Rear cover of a control cabinet; every supply enters here. Ten a year.

(x,z) from mid-width at the frame's lower edge:
- M5 seats in the frame: (-303,20), (-303,266), (-303,510), (0,20), (0,510), (303,266), (303,510).
- An air filter's bracket lies outside on the panel and shares seats at (240,20), (303,20), (303,70). It leads a 100 N hose tug into the frame.
- Side panels: inner faces at x ±324.
- Deck underside at z 552, with a 3 mm foam strip, to be squeezed by 1 mm.
- Fan inside, 120 mm, at (-140,362): threads M4, 105 mm square. It needs 5,000 mm² of opening, and no finger may reach its blades.
- Snap-in mains inlet, cut-out 47.5x28, at (-200,112).
- Snap-in data port, cut-out 88x28, at (120,432).
- Air elbow, 14 mm thread, at (120,97).
- Earth lead, on an M4 stud welded to the panel's inside at (0,112).

The panel comes off for service.

The frame takes the hose's tug, so the panel is only a cover, and 1 mm DC01 will do. Snap-in fittings also want thin sheet. It stays flat: 647 mm wide, 0.5 mm clear of each side panel, and 550 mm high, which squeezes the foam by 1 mm.

Ten 6.6 mm holes give the M5 screws room for the welded frame's error. Three of them lie under the filter's bracket.

In front of the fan I cut eleven slots, 6 mm high, inside a circle. Together they open about 6,000 mm². No whole finger passes, but a fingertip does: ISO 13857 asks for 10 mm between a 6 mm slot and the danger, and with the fan flat on the panel its blades start about 1 mm behind the outside, 9 mm short. Narrower slots don't cure that, as even 4 mm ones ask for 2 mm. So I ask the designer of the fan's mounting for a closed spacer frame between fan and panel, 120 mm square, 10 mm thick and open to 115 mm like the fan, and for M4x20 screws. The blades then start about 11 mm behind the outside, and the screws reach 9 mm into the fan's threads; the panel's four holes suit them already. The model still lacks both spacer and screws. Until they are in, a fingertip reaches the blades, and the panel must not be made. A separate fan grille is saved. Inlet and port get their makers' cut-outs, the air elbow a 14.4 mm hole.

Everything is laser-cut in one go. The earth stud is welded on afterwards and is not drawn here; its contact face stays free of paint, as the mains inlet sits in this sheet. The panel is too large to tumble, so its edges are brushed to a 0.2 mm break, which also helps the powder coat to hold.

The part in CadQuery (millimetres):

```python
"""Back panel. z counts from the floor: the frame's lower edge, the brief's zero, is at z = 118. The inside is at y = 0, the outside at y = 1."""

import math
import cadquery as cq

CLEAR = {3: 3.4, 4: 4.5, 5: 5.5, 6: 6.6, 8: 9}
WIDTH = 650
DECK_Z = 700
DECK_T = 30
DECK_UNDER = DECK_Z - DECK_T
SKIN = 1  # cabinet sheet
TUBE = 40
SILL_Z = 138  # middle of the bottom ring
FRAME_BOTTOM = SILL_Z - TUBE / 2
RIVET_HEAD = 1
TUBE_IN = TUBE / 2 + RIVET_HEAD  # from a panel to the middle of its tube
INSIDE_X = WIDTH / 2 - SKIN
LEG_X = INSIDE_X - TUBE_IN
PANEL_SCREW_Z = (SILL_Z, 384, 628)
STAY_X, STAY_Z = 240, 188  # the air filter's bracket has a screw in the sill and one in the rear leg, and shares the one in their corner
SEAL_T = 3
PANEL_TOP = DECK_UNDER - SEAL_T + 1
FAN_PITCH = 105
FAN_AT = (-140, 480)  # the fan still needs a closed spacer frame, 10 thick, and M4x20 screws, to keep its blades out of a fingertip's reach
INLET_AT, INLET_CUT = (-200, 230), (47.5, 28)
AIR_AT = (120, 215)
AIR_D = 14
PORT_AT, PORT_CUT = (120, 550), (88, 28)  # network, USB and display sockets
PANEL_HOLE = 6.6
EDGE_BREAK = 0.2  # brushed on to the panels' cut edges, as they are too large to tumble
BACK_HOLES = (
    [(-LEG_X, z) for z in PANEL_SCREW_Z]
    + [(0, z) for z in PANEL_SCREW_Z[::2]]
    + [(LEG_X, z) for z in PANEL_SCREW_Z[1:]]
)
STAY_HOLES = [(STAY_X, SILL_Z), (LEG_X, SILL_Z), (LEG_X, STAY_Z)]
FAN_HOLES = [
    (FAN_AT[0] + dx, FAN_AT[1] + dz)
    for dx in (-FAN_PITCH / 2, FAN_PITCH / 2)
    for dz in (-FAN_PITCH / 2, FAN_PITCH / 2)
]


def break_edges(panel):
    """Breaks the panel's cut edges on both faces, but not the short ones across its thickness."""
    return panel.faces("|Y").edges().chamfer(EDGE_BREAK)


def make_back_panel():
    panel = (
        cq.Workplane("XZ")
        .moveTo(0, (FRAME_BOTTOM + PANEL_TOP) / 2)
        .rect(2 * (INSIDE_X - 0.5), PANEL_TOP - FRAME_BOTTOM)
        .extrude(-SKIN)
    )
    for row in range(-5, 6):
        length = 2 * round(math.sqrt(57 ** 2 - (10 * row) ** 2))
        panel = (
            panel.pushPoints([(FAN_AT[0], FAN_AT[1] + 10 * row)])
            .slot2D(length, 6)
            .cutBlind(-SKIN)
        )
    for (x, z), size in ((INLET_AT, INLET_CUT), (PORT_AT, PORT_CUT)):
        opening = (
            cq.Workplane("XZ", origin=(x, 0, z))
            .rect(*size)
            .extrude(-SKIN)
            .edges("|Y")
            .fillet(1)
        )
        panel = panel.cut(opening)
    panel = (
        panel.pushPoints([AIR_AT])
        .circle(AIR_D / 2 + 0.2)
        .cutBlind(-SKIN)
        .pushPoints(BACK_HOLES + STAY_HOLES)
        .circle(PANEL_HOLE / 2)
        .cutBlind(-SKIN)
        .pushPoints(FAN_HOLES)
        .circle(CLEAR[4] / 2)
        .cutBlind(-SKIN)
    )
    return break_edges(panel)


result = make_back_panel()
```
